Two of these parts, one on each face of a hub, form a toothed wheel for a rover's track. The same part must serve both faces, on driven and idling wheels.

- Belt: H profile, 12.7 mm pitch, 38 teeth round the wheel. Teeth are 2.3 mm high, 4.4 mm wide at the tip and 6.1 at the root. The tooth root line runs at 76.1 mm radius.
- A belt rib runs between the pair, in the hub's 8 mm thickness.
- Hub face: pilot 39.9 mm diameter, 1.5 mm high; eight M4 threads on a 52 mm circle, 45 degrees apart; a 4 mm dowel at 26 mm radius, midway between two threads.
- Room from the hub face: side plate at 13.5 mm; a 36 mm boss reaches to 4 mm; screw heads within 27 mm radius reach to 8.8 mm, and others, out to 63 mm radius, to 11.3 mm.
- Load: 200 N belt pull and half of 4.5 N m.
- Wet grit. 480 a year.

Eight go into each rover, so weight and machining time count. HDPE plate mills fast, does not corrode and is light. The load is small: half of 4.5 N m at the rim is about 30 N, and the 200 N belt pull, were it all on one spoke of 6.3 by 5 mm, would make about 6 MPa, a quarter of HDPE's yield strength.

The disc is 12 mm thick at the rim, which leaves 1.5 mm to the side plate. Its 38 grooves are 2.6 mm deep and 6.6 mm wide at the mouth, slightly larger than the belt's teeth.

The rim would strike the screw heads that reach to 11.3 mm, so inside it a 140 mm recess, 7 mm larger in radius than their reach, leaves a 5 mm web. Button-head screws on it reach 7.2 mm from the hub, 1.6 mm short of the neighbouring heads. The 40 mm bore fits the pilot and passes the boss. Eight 32 mm windows lighten the web and leave spokes 6.3 mm wide.

The dowel hole lies in line with a groove, and four screw holes start 22.5 degrees from it. Turned over, the disc uses the hub's other four threads and its grooves still line up.

CAD program (CadQuery, mm):

```python
"""Wheel disc. Origin: on the face that lies on the hub."""

import math
import cadquery as cq

M3 = 3
M4 = 4
M5 = 5
CLEAR = {M3: 3.4, M4: 4.5, M5: 5.5}
PITCH = 12.7
WHEEL_TEETH = 38
BELT_WEB = 1.4
PITCH_R = WHEEL_TEETH * PITCH / (2 * math.pi)
WHEEL_R = PITCH_R - BELT_WEB / 2
DISC_T, DISC_WEB, DISC_RECESS_D, DISC_BORE, DISC_PCD = 12, 5, 140, 40, 52
WINDOWS, WINDOW_D, WINDOW_PCD = 8, 32, 100
GROOVE_ROOT, GROOVE_MOUTH, GROOVE_H = 4.7, 6.6, 2.6
DISC_HOLES_AT = 22.5  # from a groove: a disc turned over takes the hub's other four holes
DOWEL_HOLE = 4.1
DOWEL_AT = (DISC_PCD / 2, 0)


def disc_blank():
    """38 grooves for an H belt."""
    root, taper = WHEEL_R - GROOVE_H, (GROOVE_MOUTH - GROOVE_ROOT) / 2
    profile = (
        cq.Sketch()
        .polygon([
            (root, -GROOVE_ROOT / 2),
            (root + 2 * GROOVE_H, -GROOVE_MOUTH / 2 - taper),
            (root + 2 * GROOVE_H, GROOVE_MOUTH / 2 + taper),
            (root, GROOVE_ROOT / 2),
            (root, -GROOVE_ROOT / 2),
        ])
        .vertices("<X")
        .fillet(1.6)
    )
    groove = cq.Workplane("XY").placeSketch(profile).extrude(DISC_T)
    blank = cq.Workplane("XY").circle(WHEEL_R).extrude(DISC_T)
    for i in range(WHEEL_TEETH):
        blank = blank.cut(groove.rotate((0, 0, 0), (0, 0, 1), i * 360 / WHEEL_TEETH))
    return blank


disc = (
    disc_blank()
    .faces(">Z")
    .workplane(origin=(0, 0, DISC_T))
    .cboreHole(DISC_BORE, DISC_RECESS_D, DISC_T - DISC_WEB)
    .polarArray(WINDOW_PCD / 2, 0, 360, WINDOWS)
    .hole(WINDOW_D)
    .polarArray(DISC_PCD / 2, DISC_HOLES_AT, 360, 4)
    .hole(CLEAR[M4])
    .pushPoints([DOWEL_AT])
    .hole(DOWEL_HOLE)
)

result = disc
```
